An actuator casing of 4 mm steel sheet needs a threaded air connection in its floor and another, for a vent cap, in its lid. One design should serve both: 4,000 a year for 2,000 actuators.

The holes in the sheet are 20.3 mm. From outside comes either a 1/4 inch pipe elbow with 9 mm of thread, or a cap with 10 mm of thread and a 20 mm shoulder that rests on the outer face.

Inside, measured from the sheet's inner face, a moving diaphragm comes down to 17.8 mm in the lower casing. There the hole is 68 mm from the centre, on a flat that runs from 27 to 93 mm. In the upper casing the hole is central, and springs stand from 34 mm outward.

The lower port holds 4 bar and must not leak. Fitters will lean on the elbow with a spanner.

Four millimetres of sheet would hold only three turns of a 1/4 inch pipe thread. A boss adds the depth: 8 mm inside plus the 4 mm of the sheet gives 12 mm, or nine turns, enough for both fittings.

It is turned from S235 bar, which welds to the casing, and is painted with it. The G1/4 thread is cut after welding, so the heat cannot pull it out of shape.

A 20 mm spigot fills the hole and ends flush with the outside, where the cap's shoulder rests. The 44 mm flange lies inside, so air presses it onto the sheet, and it spreads the spanner's load over a wide seam. At that width it still fits the flat, reaching 90 of the 93 mm, and stays 12 mm inside the springs in the lid. The diaphragm passes 9.8 mm above it.

CAD program (CadQuery, mm):

```python
"""Port boss."""

import cadquery as cq

PIPE_D = 13.16
CASE_T = 4
PORT_D = 44
PORT_SPIGOT = 20
PORT_H = 8

PORT_BOSS = [(PORT_SPIGOT / 2 - 0.3, -CASE_T), (PORT_SPIGOT / 2, 0.3 - CASE_T), (PORT_SPIGOT / 2, 0), (PORT_D / 2, 0), (PORT_D / 2, PORT_H)]
profile = [(PIPE_D / 2, -CASE_T), *PORT_BOSS, (PIPE_D / 2, PORT_H)]

result = cq.Workplane("XZ").polyline(profile).close().revolve(360, (0, 0, 0), (0, 1, 0))
```
